Design the body that carries a small high-purity gauge and leads gas to its sensing tube. Sizes run from the bore's axis and the housing's rear face.

- Rear: a gland tail, 6.96 mm across and 7 long, with 4.6 bore, is welded gas-tight from inside, through the front.
- A lid, 7.28 x 0.5 mm, then shuts the front.
- The housing's back plate is 1.6 thick with a 10 mm hole, keyed by a 1.5 x 4 dowel 7 mm to the right.
- The flat tube, 8 x 1 mm, starts 7.8 below the axis, centred 6 forward, and leaves to the left. It curves up at 11.5 radius about a point 3.7 above the axis. A laser must reach all round its end.
- The movement sits 10.3 forward on two M1.6 screws, 7 mm out at 162 and 308 degrees, anticlockwise from the right.
- The housing's bore is 25.6, centred 3.7 above the axis.

Proof 0.3 MPa; 3 N·m side moment. Nothing but weldable, corrosion-resistant metal may touch gas. 3,000 a year.

Every gas joint is a weld and the gas must stay clean, so this is 316L, turned from bar, milled, drilled and electropolished.

The round body is 17.6 mm across. That holds the screws and the tube's root, and leaves 0.3 mm to the housing below. A 9.96 mm boss centres the back plate. The 7 mm bore runs right through so that the beam can reach the gland's tail; a 7.3 mm recess at the front sinks the lid 0.2 mm below the movement's seat.

The lower left is milled away with a 45 degree slope, which clears the tube and lets the laser in to its inner flank. A raised nozzle remains there. Its lip, about 0.2 mm thick and 0.3 high, melts down to the tube's end and leaves no crevice.

Gas reaches the nozzle by a 1 mm duct, drilled at 25 degrees through the open bore, and a 0.6 mm feed hole that throttles the flow if the tube bursts. The duct starts ahead of the gland's tail. The screw holes are blind and stay clear of it.

The part in FreeCAD (millimetres):

```python
"""Socket."""

import FreeCAD as App
import Part
from FreeCAD import Vector
from math import atan2, cos, degrees, hypot, radians, sin

X, Y, Z = Vector(1, 0, 0), Vector(0, 1, 0), Vector(0, 0, 1)
WELD_FIT = 0.02
PLAY = 0.04
BREAK = 0.2


def polar(radius, angle):
    return Vector(radius * cos(radians(angle)), radius * sin(radians(angle)), 0)


def heading(way):
    return degrees(atan2(way.y, way.x))


BACK_T = 1.6
STEM_Y = -3.7
STEM_D = 7
TUBE_W = 8
TUBE_T = 1
TUBE_Z = 6
TUBE_R = 11.5
SOCKET_D, BOSS_D = 17.6, 10
NOZZLE_WALL, NOZZLE_LIP, NOZZLE_FOOT = 0.2, 0.3, 0.5
NOTCH_X, NOTCH_Y = -1.6, -5.5  # from here a slope of 45 degrees lets the beam in to the tube's inner flank
DUCT_D, DUCT_SLOPE, FEED_D, FEED_L = 1, 25, 0.6, 2.2  # gas holes from the bore to the nozzle; the feed throttles a burst
LID_D, LID_T, LID_SUNK = 7.3, 0.5, 0.2  # shuts the bore over the gland's weld
DOWEL_D = 1.5
DOWEL_L = 4
DOWEL = Vector(7, 0, 0)
MOUNT_D, MOUNT_PITCH, MOUNT_DEPTH = 1.6, 0.35, 3
MOUNT_R, MOUNT_ANGLES = 7, (162, 308)
MOUNTS = [polar(MOUNT_R, angle) for angle in MOUNT_ANGLES]
ROOT = Vector(0, -TUBE_R - STEM_Y, TUBE_Z)
ELBOW = ROOT + Vector(FEED_L, 0, 0)
DUCT_WAY = (App.Rotation(Z, heading(ELBOW)) * App.Rotation(Y, DUCT_SLOPE)).multVec(X)
DUCT_L = (hypot(ELBOW.x, ELBOW.y) - (STEM_D - DUCT_D) / 2) / cos(radians(DUCT_SLOPE))
DIAL_Z = 14.8
PLATE_T = 0.8
BRIDGE_T = 1
PLATE_GAP = 2.7
BRIDGE_Z = DIAL_Z - BRIDGE_T
FLOOR_Z = BRIDGE_Z - PLATE_GAP
BASE_Z = FLOOR_Z - PLATE_T
LID_Z = BASE_Z - LID_SUNK - LID_T


def face(points):
    return Part.Face(Part.makePolygon(points + points[:1]))


def slot(width, thickness, x, length):
    """Upright slot around the root, from x along -X."""
    r = thickness / 2
    h = width / 2 - r

    def at(y, z):
        return Vector(x, ROOT.y + y, ROOT.z + z)

    edges = [
        Part.LineSegment(at(r, -h), at(r, h)).toShape(),
        Part.Arc(at(r, h), at(0, h + r), at(-r, h)).toShape(),
        Part.LineSegment(at(-r, h), at(-r, -h)).toShape(),
        Part.Arc(at(-r, -h), at(0, -h - r), at(r, -h)).toShape(),
    ]
    return Part.Face(Part.Wire(edges)).extrude(Vector(-length, 0, 0))


body = [
    (STEM_D / 2 + BREAK, 0), ((BOSS_D - PLAY) / 2, 0), ((BOSS_D - PLAY) / 2, BACK_T),
    (SOCKET_D / 2 - BREAK, BACK_T), (SOCKET_D / 2, BACK_T + BREAK),
    (SOCKET_D / 2, BASE_Z - BREAK), (SOCKET_D / 2 - BREAK, BASE_Z),
    (LID_D / 2, BASE_Z), (LID_D / 2, LID_Z), (STEM_D / 2, LID_Z), (STEM_D / 2, BREAK),
]
socket = face([Vector(x, 0, z) for x, z in body]).revolve(Vector(0, 0, 0), Z, 360)

notch = [(NOTCH_X - SOCKET_D, NOTCH_Y + SOCKET_D), (NOZZLE_FOOT, -SOCKET_D), (NOZZLE_FOOT, NOTCH_Y), (NOTCH_X, NOTCH_Y)]
socket = socket.cut(face([Vector(x, y, 0) for x, y in notch]).extrude(Vector(0, 0, BASE_Z)))

nozzle = slot(TUBE_W + 2 * NOZZLE_WALL, TUBE_T + 2 * NOZZLE_WALL, NOZZLE_FOOT, NOZZLE_FOOT + NOZZLE_LIP)
socket = socket.fuse(nozzle).removeSplitter()
socket = socket.cut(slot(TUBE_W + WELD_FIT, TUBE_T + WELD_FIT, 0, NOZZLE_LIP))

holes = [
    Part.makeCylinder(FEED_D / 2, FEED_L, ROOT, X),
    Part.makeCylinder(DUCT_D / 2, DUCT_L, ELBOW, DUCT_WAY * -1),
]
for mount in MOUNTS:
    top = mount + Vector(0, 0, BASE_Z)
    holes.append(Part.makeCylinder(MOUNT_D / 2, MOUNT_DEPTH, top, Vector(0, 0, -1)))
    holes.append(Part.makeCylinder((MOUNT_D - MOUNT_PITCH) / 2, MOUNT_DEPTH + 2 * MOUNT_PITCH, top, Vector(0, 0, -1)))
holes.append(Part.makeCylinder(DOWEL_D / 2, DOWEL_L + DOWEL_D, DOWEL))
for hole in holes:
    socket = socket.cut(hole)

result = socket.removeSplitter()
Part.show(result)
```
